The battery and electronics of a barrel-shaped cleaning robot sit behind one large panel. Heights count from the tank plate's top, bearings from the front, positive to the robot's left.

The opening is 302 mm high and faces −24°. Its upright edges lie in front of the plane through the barrel's axis square to that bearing, by 14 mm at the foot and 47 at the top. The panel continues the barrel: half width 328 mm and front reach 331 at the foot, 312 and 322 at the top.

M6 screws with 13.6 mm flanges enter steel posts at 0°, 50.5°, −43° and −80°, 279 mm up, and at 58°, 37 mm up. At 0° and −43° the posts' faces lie 21 mm behind the skin and look toward −24°; elsewhere 4.9 mm behind, looking outward. A camera under the lower edge at 0° looks up by 42°.

People lean on it with 200 N. Cooling air leaves round its edge. 800 a year.

A doubly curved skin at 800 a year suits injection moulding, and ABS takes knocks. The wall is 3.5 mm.

The panel wraps nearly half round the barrel, so the mould's pull decides the form. It pulls toward −24°, the way the opening faces. The upright edges stay about 16 mm in front of the widest line at the foot and 49 at the top, so the skin doesn't hook behind the mould.

The three screws nearest the pull sit in cups, 19 mm deep at the top and 18 at the foot, which bring their 2 mm floors onto the posts. Cups that deep would lock in the mould further round. There the recesses are 2.9 mm deep and run out along the pull, with pads behind them. The side holes lie across the pull, so all eight 6.6 mm holes are drilled.

A pocket 17 mm deep at the lower edge keeps the camera's view free and runs out about 70 mm up. A 1.5 mm seam all round lets the air out.

The brief's five screws don't bear the 200 N at the right edge, which stands up to 180 mm past the −80° post: a hand 50 mm in from the edge bends the wall with 200 × 130 = 26,000 N mm, which even over the full height of 299 mm makes 43 MPa, where ABS yields at about 40, and pushes it in by over 60 mm. So the panel has two more screws at −100°, 37 and 279 mm up. The edge stands at most 65 mm past them, and the same hand makes 200 × 15 = 3,000 N mm. Beside the lower screw about 53 mm of the height carry that, the 23 mm pad and 15 mm above and below it, which makes 28 MPa. Halfway between the two screws the wall stands 9 mm off the post, and rests on it when pushed that far.

The five hold the foot only at 58°, so a further screw sits in a cup at −43°, 37 mm up. From there to 58° is the foot's widest gap, 500 mm. The wall spans it as an arch, which 200 N bends with at most about 0.09 × 200 × 500 = 9,000 N mm. Over the full height that makes 15 MPa, but the upper screws hold the top still, so a hand at the lower edge bends the wall there up to three times as hard, 44 MPa. The hand's breadth and the wall's resistance to twisting lower this, but it isn't shown that it stays under 40. So the wall is to be calculated as a shell, here and halfway up the right edge, before the mould is ordered. If the foot proves too weak, it needs a level rib inside the lower edge, between the posts.

The posts' designer is asked for a second M6 thread in the −43° post, 37 mm up, and for an upright post at −100°, 25 mm square, its face 4.9 mm behind the skin at the upper screw. At the lower one the skin stands 12.8 mm further out, so the post carries a block that thick there, tapped M6. The post ends 290 mm up, clear of the water tank's rounded corner, and leaves the battery 3 mm to slide out past it.

CAD program (CadQuery, mm):

```python
"""Service panel. Its z counts from the floor, 297 under the tank plate's top."""

import math
import cadquery as cq

FAR = 450  # clear of the robot in plan
BARREL = [
    (250, 329, -332, 0, 338, 2.0, 2.15), (300, 328, -331, 0, 337, 2.0, 2.15), (350, 325, -330, 0, 334, 2.02, 2.2),
    (400, 323, -329, 0, 330, 2.06, 2.22), (450, 321, -328, 0, 325, 2.1, 2.22), (500, 318, -327, 0, 319, 2.15, 2.21),
    (550, 315, -325, 0, 312, 2.2, 2.2), (600, 312, -322, 0, 303, 2.25, 2.17), (650, 308, -318, 0, 295, 2.3, 2.15),
    (700, 304, -312, 0, 287, 2.36, 2.1), (750, 301, -305, 0, 279, 2.42, 2.05), (800, 299, -298, 0, 274, 2.44, 2.02),
    (850, 297, -294, 0, 272, 2.46, 2.0), (900, 295, -292, 0, 270, 2.48, 2.0)]
COVER_WALL, SEAM = 3.5, 1.5
PLATE_TOP = 297
BAY_TOP = 599
BAY_TURN = -24
BAY_EDGE = [(270, 14), (450, 24), (620, 52)]  # height and set-back of the bay's two upright edges; the right one stops short of the channel, so that the panel leaves its mould
BAY_CORNER_R = 26
PANEL_SCREWS = [*[(bearing, 576) for bearing in (0, 50.5, -43, -80, -100)], *[(bearing, 334) for bearing in (58, -43, -100)]]  # bearing, height; those at -100 hold the right edge
CUP_D, CUP_DEPTH, CUP_DEEP, CUP_FLOOR, CUP_SPREAD = 19, 2.9, 19, 2, 30  # recesses within 30 degrees of the pull are deep cups, the others shallow
RELIEF = [((0, -314, 320), (0, 1, 0)), ((0, -314, 340), (0, 0.87, 0.5)), ((32, -314, 338), (0.62, 0.76, 0.17)), ((0, 0, 280), (0, 0, -1)), ((0, -360, 0), (0, -1, 0))]


def row_at(rows, t):
    """The row at the fractional index t, on smooth curves through the rows."""
    k = min(max(int(t), 0), len(rows) - 2)
    s, b, c = t - k, rows[k], rows[k + 1]
    a = rows[k - 1] if k else [2 * p - q for p, q in zip(b, c)]
    d = rows[k + 2] if k + 2 < len(rows) else [2 * q - p for p, q in zip(b, c)]
    return [q + s * (r - p + s * (2 * p - 5 * q + 4 * r - u + s * (3 * (q - r) + u - p))) / 2 for p, q, r, u in zip(a, b, c, d)]


def index_of(rows, z):
    k = min(max(sum(r[0] <= z for r in rows) - 1, 0), len(rows) - 2)
    return k + (z - rows[k][0]) / (rows[k + 1][0] - rows[k][0])


def polar(radius, bearing, z=0):
    """Bearings run from the front (-y) toward the left (+x)."""
    return cq.Vector(radius * math.sin(math.radians(bearing)), -radius * math.cos(math.radians(bearing)), z)


def skin_point(rows, t, bearing):
    z, half, front, mid, rear, full_front, full_rear = row_at(rows, t)
    way = polar(1, bearing)
    reach, full = (mid - front, full_front) if way.y < 0 else (rear - mid, full_rear)
    radius = (abs(way.x / half) ** full + abs(way.y / reach) ** full) ** (-1 / full)
    return cq.Vector(0, mid, z) + way * radius


def skin_normal(rows, t, bearing):
    around = skin_point(rows, t, bearing + 0.2) - skin_point(rows, t, bearing - 0.2)
    return around.cross(skin_point(rows, t + 0.02, bearing) - skin_point(rows, t - 0.02, bearing)).normalized()


def half_ring(points, bearings):
    pace = [(points[1] - points[0]).Length / (bearings[1] - bearings[0]), (points[-1] - points[-2]).Length / (bearings[-1] - bearings[-2])]
    return cq.Edge.makeSpline(points, tangents=[cq.Vector(pace[0], 0, 0), cq.Vector(-pace[1], 0, 0)], parameters=list(bearings), scale=False)


def skin(rows, inset, bearings=range(0, 181, 9)):
    """The solid inside a skin, less a wall of inset."""
    sections = []
    for t in range(len(rows)):
        points = [skin_point(rows, t, b) - skin_normal(rows, t, b) * inset for b in bearings]
        if t in (0, len(rows) - 1):
            level = sum(p.z for p in points) / len(points)
            points = [cq.Vector(p.x, p.y, level) for p in points]
        half = half_ring(points, bearings)
        sections.append(cq.Wire.assembleEdges([half, half.mirror("YZ")]))
    return cq.Solid.makeLoft(sections)


def faceted(facets, grow, radius):
    """A convex body between facets, moved outward by grow, with rounded edges."""
    facets = [*facets, *[((-p[0], *p[1:]), (-n[0], *n[1:])) for p, n in facets if n[0]]]
    block = cq.Workplane("XY", origin=(0, 0, 600)).box(1000, 1000, 1400)
    for point, normal in facets:
        way = cq.Vector(*normal).normalized()
        block = block.cut(cq.Workplane(obj=cq.Solid.makeCylinder(2000, 3000, cq.Vector(*point) + way * grow, way)))
    return block.edges().fillet(radius + grow)


def lean(angle):
    return math.tan(math.radians(angle))


def recess(seat, diameter, grow=0.0, height=40, draft=2):
    """A drafted round recess that stands on seat."""
    radius = diameter / 2 + grow
    cone = cq.Solid.makeCone(radius, radius + height * lean(draft), height, seat.origin - seat.zDir * grow, seat.zDir)
    return cq.Workplane(obj=cone)


PANEL_WAY = polar(1, BAY_TURN)


def is_cupped(bearing):
    return abs(bearing - BAY_TURN) < CUP_SPREAD


def panel_seat(bearing, z):
    """Where a panel screw's head bears. Cups at one bearing stand on one upright post."""
    t = index_of(BARREL, PANEL_SCREWS[0][1] if is_cupped(bearing) else z)
    normal = skin_normal(BARREL, t, bearing)
    way = PANEL_WAY if is_cupped(bearing) else cq.Vector(normal.x, normal.y, 0).normalized()
    depth = CUP_DEEP if is_cupped(bearing) else CUP_DEPTH
    seat = skin_point(BARREL, t, bearing) - way * depth
    return cq.Plane(cq.Vector(seat.x, seat.y, z), cq.Vector(0, 0, 1).cross(way), way)


def side_recess(seat):
    # A recess far round the side runs out toward the front, along the pull
    height = 2 * CUP_DEPTH
    run = 1.1 * height * PANEL_WAY.dot(seat.xDir) / PANEL_WAY.dot(seat.zDir)
    sections = [
        cq.Workplane(seat).workplane(offset=z).center(shift / 2, 0).slot2D(abs(shift) + d, d).val()
        for z, shift, d in ((0, math.copysign(0.5, run), CUP_D), (height, run, CUP_D + 1))]
    return cq.Workplane(obj=cq.Solid.makeLoft(sections, True))


def panel_form(inset):
    form = cq.Workplane(obj=skin(BARREL[:9], inset)).cut(faceted(RELIEF, inset, 4))
    for bearing, z in PANEL_SCREWS:
        if is_cupped(bearing):
            form = form.cut(recess(panel_seat(bearing, z), CUP_D, min(inset, CUP_FLOOR)))
        elif not inset:
            form = form.cut(side_recess(panel_seat(bearing, z)))
    return form


def run_out(plane, radius, length):
    """A round pad with a tail that widens a little, so that it leaves the mould."""
    return (
        plane.moveTo(0, radius)
        .threePointArc((-math.copysign(radius, length), 0), (0, -radius))
        .lineTo(length, -radius - 1)
        .lineTo(length, radius + 1)
        .close()
    )


def panel_pads():
    """Pads behind the side recesses, run out along the pull."""
    pads = cq.Workplane()
    for bearing, z in PANEL_SCREWS:
        if not is_cupped(bearing):
            seat = panel_seat(bearing, z)
            run = -1 if bearing > BAY_TURN else 1
            pad = run_out(cq.Workplane(seat).workplane(offset=-CUP_FLOOR), CUP_D / 2 + 2, run * 40).extrude(CUP_FLOOR + CUP_DEPTH)
            pads = pads.union(pad.cut(side_recess(seat)))
    return pads.intersect(panel_form(COVER_WALL / 2))


def panel_blank():
    low, middle, high = [(-back - SEAM, z) for z, back in BAY_EDGE]
    band = (
        cq.Workplane("YZ")
        .center(0, (PLATE_TOP + BAY_TOP) / 2)
        .rect(2 * FAR, BAY_TOP - PLATE_TOP - 2 * SEAM)
        .extrude(FAR, both=True)
    )
    outline = (
        cq.Workplane("YZ")
        .moveTo(*low)
        .threePointArc(middle, high)
        .lineTo(-FAR, high[1])
        .lineTo(-FAR, low[1])
        .close()
        .extrude(FAR, both=True)
        .intersect(band)
        .edges("|X and >Z")
        .edges(">Y")
        .fillet(BAY_CORNER_R)
        .rotate((0, 0, 0), (0, 0, 1), BAY_TURN)
    )
    return panel_form(0).cut(panel_form(COVER_WALL)).intersect(outline).union(panel_pads())


panel = panel_blank()
for bearing, z in PANEL_SCREWS:
    panel = panel.cut(cq.Workplane(panel_seat(bearing, z)).workplane(offset=1).circle(6.6 / 2).extrude(-11))

result = panel
```
